- The right wing of a toy fly: translucent, veined, swept back and raised. Decoration only, but children will bend it.
- Datum: x toward the tail, y to the right of the centre plane, z up from the floor.
- It plugs into an upright socket in the foreleg's hip at x 30.6, y 30.6, with its mouth at z 19.6. The bore is 2.91 mm for 4 mm of depth, then opens to 3.7 mm. From z 16.9 down to 15.6, the bore has a flat 0.95 mm from its axis, on the side toward the body. Above the mouth is a recess 3.7 mm across.
- Under the wing lies the toy's clear dome, from x 59 to x 107. It is 66 mm wide at its foot, at z 29.7, and its top is at z 46.5.
- The packed toy allows z 65 at most and 70 mm from the centre plane.
- Pushed in by hand at the end of the line; it must not turn afterwards.
- 200,000 a year.

A wing that gets bent should give way and come back, so it is moulded in PP with a blade only 0.8 mm thick. A bow of 93 mm radius keeps so thin a sheet in shape.

The veins are 0.7 mm wide and stand 0.24 mm proud, low enough to strip from the mould. A 1.3 mm spar follows the leading edge.

At the root a 3.4 mm boss runs down from the blade, inside the recess, to a peg 3 mm across and 5 mm long. The peg is 0.09 mm tight in the bore. A ring at its tip, 0.05 mm high, passes the narrow 4 mm and springs out below it. The last 2.5 mm of the peg has a flat 1 mm off its axis, which meets the socket's flat and fixes the sweep. The wing tops out at about z 58.

The part in CadQuery (millimetres):

```python
"""Right wing."""

import math
import cadquery as cq

BAR_TOP = 19.6
WING_AT, WING_TURN = (51.4, -13.8, 57.3), (46.3, 1.5, 60.7)
WING_BOW, WING_T = 93, 0.8
WING_EDGE = ((4.5, -45.5), (10, -46.5), (16, -45), (21, -42), (22, -35.5), (20, -28.5), (15.5, -22), (7.5, -16.5), (-1.5, -11.5), (-10, -7.5),
             (-20, -4.5), (-27, -1.5), (-32.5, 2), (-37, 4.5), (-40, 5), (-42.8, 3.4), (-44, -0.5), (-43, -4), (-39.5, -7.5), (-35, -10),
             (-32, -14.5), (-29.5, -22), (-27, -31), (-23.5, -39.5), (-17.5, -44.5), (-10.5, -47.5), (-3.5, -48.5), (2, -48))
SPAR, SPAR_W = ((-35.5, 2.2), (-27.5, -2.6), (-20, -5.8), (-10.5, -8.6), (-2, -12.5), (7, -17.4), (14.5, -22.6)), 1.3
VEIN_W, VEIN_H = 0.7, 0.24  # low enough to strip from the mould
VEINS = (((-31.5, -5), (-23.5, -10.5), (-16, -15.5), (-9.5, -20), (-4, -22), (2.5, -21.5), (9, -18.8)),
         ((6.5, -20), (10.5, -24), (12.5, -30), (14.5, -37.5), (16.5, -44)),
         ((12.6, -30.3), (16.5, -33), (21, -34.5)),
         ((14.6, -37.9), (4.8, -36)),
         ((1.8, -21.6), (4.2, -27), (4.6, -32.5), (5, -38.5), (6, -45)),
         ((-6.2, -21.5), (-0.5, -26.5), (4.6, -32.5)),
         ((-30, -8), (-20.5, -14.5), (-12, -21), (-5.5, -27.5), (0.5, -35), (3.5, -44.5)),
         ((-29.5, -10), (-22.5, -17.5), (-17, -24), (-12, -27.5), (-1.5, -32.2)),
         ((-7.3, -29.7), (-4, -37), (-3, -42), (-2.5, -47.7)),
         ((3.2, -43.7), (-3.2, -41.3), (-12.1, -38.3)),
         ((-13, -27), (-12, -37.5), (-13, -41.5)),
         ((-17, -24), (-16.4, -29), (-17.8, -33), (-21, -31.8), (-24.5, -27), (-27.5, -18), (-30.8, -12)),
         ((-17.8, -33), (-14.8, -37.8), (-13, -41.5)),
         ((-13, -41.5), (-18.5, -39.8), (-21, -36.5), (-21.3, -31.5)),
         ((-13.3, -41), (-10.8, -46.4)),
         ((-33, -1.4), (-27, -4.5), (-19, -7.7), (-10.5, -10.2), (-2.5, -14), (7.6, -19.7)),
         ((-29.2, -19), (-26.4, -28), (-23.7, -35.5)))
ROOT_PAD = ((-36.8, 2.8), (-39.8, 4), (-42.2, 2.6), (-43.1, -0.5), (-42.2, -3.6), (-40.2, -5.2), (-38.3, -3), (-36.8, -0.3))  # as high as the veins
WING_PEG_AT = (30.6, -30.6)  # in the hip of the foreleg
WING_RING = 0.05
WING_PEG_D = 3
WING_PEG_L = 5
WING_PEG_FLAT = 1
WING_BOSS_D = 3.4


def post(x, y, z0, z1, d, draft=0.6):
    """An upright round from z0, where it is d across, widening with draft toward z1."""
    end = d / 2 + (z1 - z0) * math.tan(math.radians(draft))
    return cq.Workplane(obj=cq.Solid.makeCone(d / 2, end, z1 - z0, cq.Vector(x, y, z0), cq.Vector(0, 0, 1)))


def key_flat(d):
    """What the flat takes from the tip of the wing's peg, on the side toward the body; d is the peg's or its socket's diameter."""
    x, y = WING_PEG_AT
    y0 = y + WING_PEG_FLAT + (d - WING_PEG_D) / 2
    top = BAR_TOP - WING_PEG_L / 2 + 2 * (d - WING_PEG_D)
    return cq.Workplane("XY", origin=(x - d, y0, 0)).box(2 * d, y + d - y0, top, centered=False)


def bow(height):
    """All that lies under the wing's upper face, raised by height."""
    return cq.Workplane("XZ", origin=(0, -100, -WING_BOW)).circle(WING_BOW + height).extrude(-160)


def curve(points, periodic=False):
    return cq.Edge.makeSpline([cq.Vector(*p) for p in points], periodic=periodic)


def stroke(points, width):
    """A vein in plan: a band along a curve through the points."""
    line = curve(points)
    left, right = (
        [line.positionAt(k / 12) + line.tangentAt(k / 12).cross(cq.Vector(0, 0, side * width / 2)) for k in range(13)]
        for side in (1, -1)
    )
    return cq.Face.makeFromWires(cq.Wire.assembleEdges([
        cq.Edge.makeSpline(right),
        cq.Edge.makeLine(right[-1], left[-1]),
        cq.Edge.makeSpline(left[::-1]),
        cq.Edge.makeLine(left[0], right[0]),
    ]))


def blade():
    """The wing's bowed membrane, without its veins. It is too thin to bear a knock, and bends away from it or onto the dome."""
    return (
        cq.Workplane("XY", origin=(0, 0, -20))
        .spline([*WING_EDGE, WING_EDGE[0]])
        .close()
        .extrude(25)
        .intersect(bow(0))
        .cut(bow(-WING_T))
    )


def make_left_wing():
    turn_x, turn_y, turn_z = WING_TURN
    raised = (
        cq.Location(WING_AT)
        * cq.Location((0, 0, 0), (1, 0, 0), turn_x)
        * cq.Location((0, 0, 0), (0, 1, 0), turn_y)
        * cq.Location((0, 0, 0), (0, 0, 1), turn_z)
    )

    root_pad = cq.Face.makeFromWires(cq.Wire.assembleEdges([curve(ROOT_PAD, periodic=True)]))
    plan = stroke(SPAR, SPAR_W).fuse(*(stroke(vein, VEIN_W) for vein in VEINS), root_pad).clean()
    veins = (
        cq.Workplane("XY")
        .newObject(plan.Faces())
        .translate((0, 0, -20))
        .extrude(25)
        .intersect(bow(VEIN_H))
        .cut(bow(-WING_T))
    )
    wing = blade().union(veins)

    x, y = WING_PEG_AT
    r, tip = WING_PEG_D / 2, BAR_TOP - WING_PEG_L
    peg = (
        cq.Workplane("XZ", origin=(x, y, 0))
        .polyline([(0, tip), (r - 0.3, tip), (r + WING_RING, tip + 0.65), (r, tip + 0.85), (r, BAR_TOP), (0, BAR_TOP)])
        .close()
        .revolve(360, (0, 0, 0), (0, 1, 0))
        .cut(key_flat(WING_PEG_D))
    )
    return (
        post(x, y, BAR_TOP, BAR_TOP + 14, WING_BOSS_D)
        .union(peg)
        .intersect(cq.Workplane(obj=bow(-WING_T / 2).val().moved(raised)))
        .union(cq.Workplane(obj=wing.val().moved(raised)))
    )


result = make_left_wing().mirror("XZ")
```
